- Seals the joint between a robot's hull and its removable deck against rain and dust, to IP54.
- Datum: centre of the hull's top rim.
- Seat: a flat steel rim, 563.4 mm long and 322 mm wide, flush with the hull's side walls. The seam between rim and walls runs at y ±161; it is welded all along and dressed flush.
- Closed gap: 2 mm, set by steel washers under the deck's bolts.
- Keep clear of those washers, 20.6 mm across, near the corners, and of holes along the sides whose edges reach out to y ±152.5.
- The deck comes off for every fuse or battery change, so the seal must stay in place and recover.
- 60 a year.

With the gap fixed at 2 mm, the seal only has to be thick and soft enough to fill it. I use self-adhesive closed-cell EPDM foam, 3 mm as cut. It is squeezed by a third, and sticks to the hull when the deck is lifted.

It is laser-cut as one closed ring, so there is no butt joint to leak; the sheet inside it is left for smaller pieces.

The ring is 563.4 × 324 mm outside. That is 1 mm beyond the seam on each side, so the foam covers it, except for the last 5.6 mm at each corner, where the ring is rounded; there the weld alone keeps water out. The band is 9 mm wide, which brings its inner edge to y ±153, just clear of the holes along the sides. The outer corners have a 10 mm radius and the inner ones 3 mm.

The part in build123d (millimetres):

```python
"""Deck gasket."""

from functools import cache
from math import atan2, cos, degrees, radians, sin
from build123d import *

def toward(point, length, angle):
    """The point that lies so far from another, at that angle."""
    return point[0] + length * cos(radians(angle)), point[1] + length * sin(radians(angle))


def heading(a, b):
    return degrees(atan2(b[1] - a[1], b[0] - a[0]))


FOAM_T = 3  # as cut; it is squeezed to 2
HULL_Y = 165
SIDE_T = 4
PANEL_T = 1.5
INNER_Y = HULL_Y - SIDE_T
FLOOR_Z, HULL_TOP = 110, 395
HULL = [(-268, HULL_TOP), (-408, 333), (-408, 224), (-320, FLOOR_Z), (400, FLOOR_Z), (441, 145), (441, 279), (297, HULL_TOP)]
REAR_SLOPE, FRONT_SLOPE = heading(HULL[0], HULL[1]), heading(HULL[7], HULL[6])
GASKET_W = 9
CUT = Mode.SUBTRACT
FRAME_X = (toward(HULL[0], PANEL_T, REAR_SLOPE + 90)[0], toward(HULL[7], PANEL_T, FRONT_SLOPE - 90)[0])


def foam_frame(length, width, rim):
    with BuildSketch() as outline:
        RectangleRounded(length, width, 10)
        RectangleRounded(length - 2 * rim, width - 2 * rim, 3, mode=CUT)
    return outline.sketch


@cache
def make_deck_gasket():
    with BuildPart() as gasket:
        extrude(foam_frame(FRAME_X[1] - FRAME_X[0], 2 * INNER_Y + 2, GASKET_W), FOAM_T)
    return gasket.part


result = make_deck_gasket()
```
